- Holds the first shaft seal of a slurry pump, and oil between it and a second seal.
- Datum: the pump's top face on the shaft's axis; z upward.
- Pump: 76 mm bore through a roof 10 mm thick; four M8 threads on a 100 mm circle.
- Above, at z = 32, sits a bearing housing, 116 mm across. Its 76 mm spigot reaches 8 mm down; four screws pass from it into the pump.
- First seal: seat 42 mm across and 7 mm thick, from z = 3. Its turning head, 38 mm across, is below.
- Second seal: its head, 38 mm across, fills z = 16 to 32.
- Shaft 25 mm. Slurry below at up to 5.9 bar.
- Oil must be filled and changed from the side.
- 60 a year.

Pressure comes from below, so the seat goes in from below and is pressed on to a shoulder, not off it. The shoulder is 3 mm thick with a 32 mm hole. The push is 0.59 x π/4 x (42² - 25²) = 530 N, only 1.3 MPa in shear.

The body is turned from grade 304 bar. The pilot, 75.94 mm, and the seat's bore, 0.08 under 42, are cut in one chucking, so the seal runs true to the pump. A groove in the pilot takes an O-ring with a 2 mm cord.

Under the seat the bore widens to 56 mm, which leaves 9 mm round the turning head for grit to wash out. Above the shoulder a 76 mm room holds the oil and takes the housing's spigot.

The outside is 116 mm, flush with the housing. Four 9 mm holes let the screws through. The M10 x 1 filling hole lies at z = 19, between the room's floor and the spigot.

CAD program (FreeCAD, mm):

```python
"""Oil casing. Two seals stand in tandem, one under its oil and one in it. The slurry's pressure presses each seat on to its shoulder, and each pair of faces shut.
The oil wets both, so the pump may snore. It is filled four fifths full, lying on its side.
The pump's top face, from which the brief measures, lies here at z = 54."""

import math
import FreeCAD as App
import Part
from FreeCAD import Vector

CLEAR = {3: 3.4, 6: 6.6, 8: 9, 10: 11, 12: 13.5}  # clearance holes
GROOVE_DEEP = 1.55
GROOVE_WIDE = 3
EDGE = 0.5  # broken edges and lead-ins
SOFT_TIGHT = 0.08
VOLUTE_ROOM = 44
VOLUTE_HIGH = 54
PUMP_SEAL_D = 42
PUMP_SEAL_Z = (57, 86)
SEAL_SEAT_T = 7
SEAL_ROOM = 56
SEAL_SHOULDER = (32, 3)
CASING_PILOT = 76
CASING_D = 116
OIL_ROOM = 76
OIL_PLUG_Z = 73
HOUSING_PCD = 100


def polar(r, angle):
    return (r * math.cos(math.radians(angle)), r * math.sin(math.radians(angle)))


def circle_of(d, count, start=0):
    return [polar(d / 2, start + 360 * k / count) for k in range(count)]


def stepped(start, *steps, bore=False, edge=EDGE):
    """The line (r, z) of a turned outside or bore: steps of (diameter, up to z), with every standing corner broken."""
    line, z = [], start
    for k, (d, end) in enumerate(steps):
        r, inward = d / 2, 1 if bore else -1
        stands = [not 0 <= n < len(steps) or (steps[n][0] - d) * inward > 2 * edge for n in (k - 1, k + 1)]
        line += [(r + inward * edge, z), (r, z + edge)] if stands[0] else [(r, z)]
        line += [(r, end - edge), (r + inward * edge, end)] if stands[1] else [(r, end)]
        z = end
    return line


def section(outside, bore):
    """Half the section of a turned piece, in the plane XZ."""
    points = [Vector(r, 0, z) for r, z in outside + bore[::-1]]
    return Part.Face(Part.makePolygon(points + points[:1]))


def ring_groove(d, z):
    """The groove for an O-ring that seals on the diameter d: (diameter of its bottom, from z, to z)."""
    return (d - 2 * GROOVE_DEEP, z - GROOVE_WIDE / 2, z + GROOVE_WIDE / 2)


def groove_room(groove, d):
    """What a groove takes out of a turned face of diameter d."""
    bottom, low, high = groove
    face = section([(d / 2, low), (d / 2, high)], [(bottom / 2, low), (bottom / 2, high)])
    return face.revolve(Vector(0, 0, 0), Vector(0, 0, 1), 360)


HOUSING_SCREWS = circle_of(HOUSING_PCD, 4, 45)
SEAT_BORE, CASING_TOP = PUMP_SEAL_D - SOFT_TIGHT, PUMP_SEAL_Z[1]
SEAL_SEATS = [[(SEAT_BORE, z + SEAL_SEAT_T), (SEAL_SHOULDER[0], z + SEAL_SEAT_T + SEAL_SHOULDER[1])] for z in PUMP_SEAL_Z]
OIL_CASING = (stepped(VOLUTE_ROOM, (CASING_PILOT - 0.06, VOLUTE_HIGH), (CASING_D, CASING_TOP)),
              stepped(VOLUTE_ROOM, (SEAL_ROOM, PUMP_SEAL_Z[0]), *SEAL_SEATS[0], (OIL_ROOM, CASING_TOP), bore=True))
CASING_RING_Z = VOLUTE_ROOM + 5
CASING_GROOVE = ring_groove(CASING_PILOT, CASING_RING_Z)

casing = section(*OIL_CASING).revolve(Vector(0, 0, 0), Vector(0, 0, 1), 360)
casing = casing.cut(groove_room(CASING_GROOVE, CASING_PILOT))
for x, y in HOUSING_SCREWS:
    casing = casing.cut(Part.makeCylinder(CLEAR[8] / 2, 2 * CASING_TOP, Vector(x, y, 0)))
oil_port = Part.makeCylinder(10 / 2, CASING_D / 4, Vector(0, -CASING_D / 2 - 1, OIL_PLUG_Z), Vector(0, 1, 0))
casing = casing.cut(oil_port)

result = casing.removeSplitter()
Part.show(result)
```
